Between the cover glass of a robot's touch screen and the parts behind it, a 1 mm space must be filled. The filling holds the glass, cushions it against pokes and keeps stray light in.

Positions are from the glass's centre.
- Glass: 246 x 183 mm, 112 g, a rounded rectangle (superellipse, exponent 8.5).
- Recess in the white plastic frame: the same shape, 248.6 x 185.6 mm. Its floor is level with the panel's front.
- Panel: 229 x 149 mm, centred 3 mm lower. Its lit area of 217 x 136 mm must stay free: clear adhesive joins it to the glass, once the filling is on the glass.
- Camera lens: 6 mm across, 83.5 mm above the centre.
- The border seen through the glass must look black.
- Quantity: 1,000 a year.

Glass, panel and frame meet at slightly different heights, so the filling has to give. Black foam tape, 1 mm thick and adhesive on both faces, evens them out, holds the glass and blocks light. It is cut by laser in one piece, which leaves no joints for light to pass.

The outline is 248 x 185 mm in the recess's own shape. It fits with 0.3 mm to spare all round and reaches 1 mm past the glass, so the gap round the glass also looks black.

The window is 217.6 x 136.6 mm, 3 mm below the centre. That leaves 0.3 mm round the lit area, and 5.7 mm or more of foam on the panel's own border. A 6.3 mm hole frees the camera lens.

The part in CadQuery (millimetres):

```python
"""Screen bezel. The black foam tape that beds the cover glass on frame and panel. The glass's centre is at x = 0, y = 55.5."""

import math
import cadquery as cq

PANE = 2  # how far the cuts reach to each side of the plane, to pass right through the foam
GLASS_W, GLASS_H, GLASS_Z, GLASS_FULLNESS = 248, 185, 55.5, 8.5
LIT_W, LIT_H, LIT_Z = 217, 136, 52.5
BEZEL_T = 1
EYE_Z, EYE_D = 139, 6


def oval(turn, fullness):
    """A point of the unit oval; fullness 2 is a circle, 9 nearly a square."""
    c, s = math.cos(turn), math.sin(turn)
    k = (abs(c) ** fullness + abs(s) ** fullness) ** (-1 / fullness)
    return c * k, s * k


spots = [oval(math.pi * i / 48, GLASS_FULLNESS) for i in range(96)]
glass_outline = [(c * GLASS_W / 2, GLASS_Z + s * GLASS_H / 2) for c, s in spots]

window = (
    cq.Workplane("XY")
    .box(LIT_W + 0.6, LIT_H + 0.6, 2 * PANE)
    .edges("|Z")
    .fillet(0.5)
    .translate((0, LIT_Z, 0))
)
eye = cq.Workplane("XY").center(0, EYE_Z).circle((EYE_D + 0.3) / 2).extrude(PANE, both=True)

result = (
    cq.Workplane("XY")
    .spline(glass_outline, periodic=True, makeWire=True)
    .extrude(BEZEL_T)
    .cut(window)
    .cut(eye)
)
```
